Needed: the back half of an LC fibre plug, 100,000 a year. It closes the front housing, backs up the ferrule's spring, passes on the cable's pull and lets a finger work the latch. Lengths in mm from the housing's front face, heights from the axis.

- Housing: ends at 11.5, 4.47 square outside. Its socket is 3.45 square at 5.4 and 3.56 at the end, with a 0.8 keyway on top and windows 1.7 wide from 8.1 to 9.1 in the other three sides.
- Ferrule holder: 2.8 hexagon whose back face rests at 5.3 and must be stopped after 1.0 of travel; a 2.4 barrel behind it.
- Spring: 2.4 outside, reaching back to 15.7.
- Brass crimp post: hexagon 3.5 across flats from 15.7 to 17.2, waist 2.6 to 19.3, then a 3.4 neck in the open.
- Latch tip: at 12.4 to 13.1, up to 6.2 high; press it down about 2 with 10 N or less.
- Adapter: its port takes the plug as far back as 12.1, so up to there this part, like the housing, stays within 4.47 square below the latch.
- Pull and spring: 55.4 N together.
- Neighbouring plugs at 6.25 pitch; V-0; −5 to 65 °C.

I mould this in flame-retardant PA6 round the brass post. The nylon closes behind the post's hexagon, so the pull needs no glue or press fit.

A 3.4 mm square nose fills the housing's socket and ends at 6.3, which stops the holder after its 1.0 mm. The spring's pocket runs down the middle and leaves a wall of only 0.33 mm at the nose's front, so the material must fill thin sections. Three barbs, 1.6 mm wide, catch in the windows over 2.1 mm² in all: 26 MPa under 55.4 N. That must be tested at 65 °C, where nylon is weaker. A key on top prevents upside-down assembly.

The trigger grows from the rear edge at 45 degrees and arches forward to hook over the latch's tip. Its neck is 0.5 mm thick at the root and bends as the spring; three ribs give the finger grip. The block behind is 5.3 mm square, which leaves 0.95 mm between neighbours. The mould's halves form trigger and barbs.

The part in CadQuery (millimetres):

```python
"""LC rear body. Its origin is on the crimp post's front face, toward which the nylon shrinks."""

from math import cos, radians, sin, tan
import cadquery as cq

FRAME, FRAME_R, FRAME_L = 4.47, 0.4, 12.1
HOUSING_L = 11.5
WINDOW_X, WINDOW_L, WINDOW_W = 8.1, 1.0, 1.7
CATCH_SIDES = (90, 180, 270)  # a window in each side, and one in the underside
KEYWAY_W = 0.8
SOCKET_R = 0.25
HEX_END = 5.3
LC_TRAVEL = 1.0
BARREL_END = 7.2
LC_FITTED = 8.5
BLOCK_X, BLOCK_END, BLOCK, BLOCK_R = 13.7, 19.3, 5.3, 0.5
LUG_Y, LUG_W = -1.4, 0.8
TRIGGER_T, RIB_R = 0.5, 0.35  # its thin neck is the spring
TRIGGER_BACK = [(16.9, 5.05), (15.7, 5.6), (14.4, 6.6), (13.3, 7.0), (12.4, 6.7), (11.9, 6.0)]
TRIGGER_BELLY = [(12.3, 5.85), (12.7, 6.3), (13.2, 6.3), (14.0, 5.8), (15.2, 5.0), (16.55, 4.8)]
TRIGGER_RIBS = [(15.8, 5.5), (15.1, 6.05), (14.4, 6.55)]
TRIGGER_W, NOSE, BARB_TOP, SNAP_PLAY, SPRING_BORE = 4.2, 3.4, 2.2, 0.1, 2.55
ANCHOR_AF, ANCHOR_L, ANCHOR_WAIST_D = 3.5, 1.5, 2.6
DRAFT = tan(radians(0.6))
NOSE_X, WAIST_X = HEX_END + LC_TRAVEL, HOUSING_L + SNAP_PLAY
LC_SPRING_END = BARREL_END + LC_FITTED


def across(x):
    return cq.Workplane("YZ", origin=(x, 0, 0))


def square_bar(start, end, size, corner_r, lead_in):
    """A rounded square bar along x, chamfered at its front."""
    return (
        cq.Workplane(origin=(start, 0, 0))
        .box(end - start, size, size, centered=(False, True, True))
        .edges("|X").fillet(corner_r)
        .faces("<X").edges().chamfer(lead_in)
    )


top, barb_end, root_x = BLOCK / 2, WINDOW_X + WINDOW_L, BLOCK_END - TRIGGER_T / sin(radians(45))
body = square_bar(BLOCK_X, BLOCK_END, BLOCK, BLOCK_R, 0.25)
body = body.union(square_bar(WAIST_X, BLOCK_X, FRAME, FRAME_R, 0.1))

# Side lugs
lugs = (
    cq.Workplane(origin=(BLOCK_X, LUG_Y, 0))
    .box(2 * (BLOCK_X - FRAME_L - SNAP_PLAY), LUG_W, 2 * (top - 0.1))
    .edges("|Z").fillet(0.2)
)
body = body.union(lugs)

# Nose, tapered like its socket, with a key and three barbs
nose = (
    across(NOSE_X)
    .placeSketch(cq.Sketch().rect(NOSE, NOSE).vertices().fillet(SOCKET_R))
    .extrude(BLOCK_X - NOSE_X, taper=-0.5)
)
key = cq.Workplane(origin=(NOSE_X, 0, 0)).box(
    WAIST_X - NOSE_X, FRAME / 2 - 0.1, KEYWAY_W - 0.1, centered=(False, False, True)
)
body = body.union(nose).union(key)
barb = (
    cq.Workplane(origin=(0, 0, -(WINDOW_W - 0.1) / 2))
    .polyline([(WINDOW_X + SNAP_PLAY, NOSE / 2), (barb_end, NOSE / 2), (barb_end, BARB_TOP), (barb_end - 0.3, BARB_TOP)])
    .close()
    .extrude(WINDOW_W - 0.1)
)
for side in CATCH_SIDES:
    body = body.union(barb.rotate((0, 0, 0), (1, 0, 0), side))

# Ribbed trigger
trigger = (
    cq.Workplane(origin=(0, 0, -TRIGGER_W / 2))
    .moveTo(*TRIGGER_BACK[0])
    .spline(TRIGGER_BACK[1:], includeCurrent=True)
    .sagittaArc(TRIGGER_BELLY[0], -0.1)
    .spline(TRIGGER_BELLY[1:], includeCurrent=True)
    .lineTo(root_x, top)
    .lineTo(root_x - 1, top)
    .lineTo(BLOCK_END, 0)
    .lineTo(BLOCK_END, top)
    .close()
    .extrude(TRIGGER_W)
    .edges(cq.selectors.NearestToPointSelector((root_x, top, 0))).fillet(0.15)
)
ribs = cq.Workplane(origin=(0, 0, -TRIGGER_W / 2)).pushPoints(TRIGGER_RIBS).circle(RIB_R).extrude(TRIGGER_W)
body = body.union(trigger.union(ribs))

# Spring pocket, and room for the crimp post
pocket = (
    cq.Workplane()
    .polyline([
        (NOSE_X, 0),
        (NOSE_X, SPRING_BORE / 2 + (LC_SPRING_END - NOSE_X) * DRAFT),
        (LC_SPRING_END, SPRING_BORE / 2),
        (LC_SPRING_END, ANCHOR_WAIST_D / 2),
        (BLOCK_END, ANCHOR_WAIST_D / 2),
        (BLOCK_END, 0),
    ])
    .close()
    .revolve(360, (0, 0, 0), (1, 0, 0))
)
anchor = across(LC_SPRING_END).polygon(6, ANCHOR_AF / cos(radians(30))).extrude(ANCHOR_L)
body = body.cut(pocket).cut(anchor)

result = body.translate((-LC_SPRING_END, 0, 0))
```
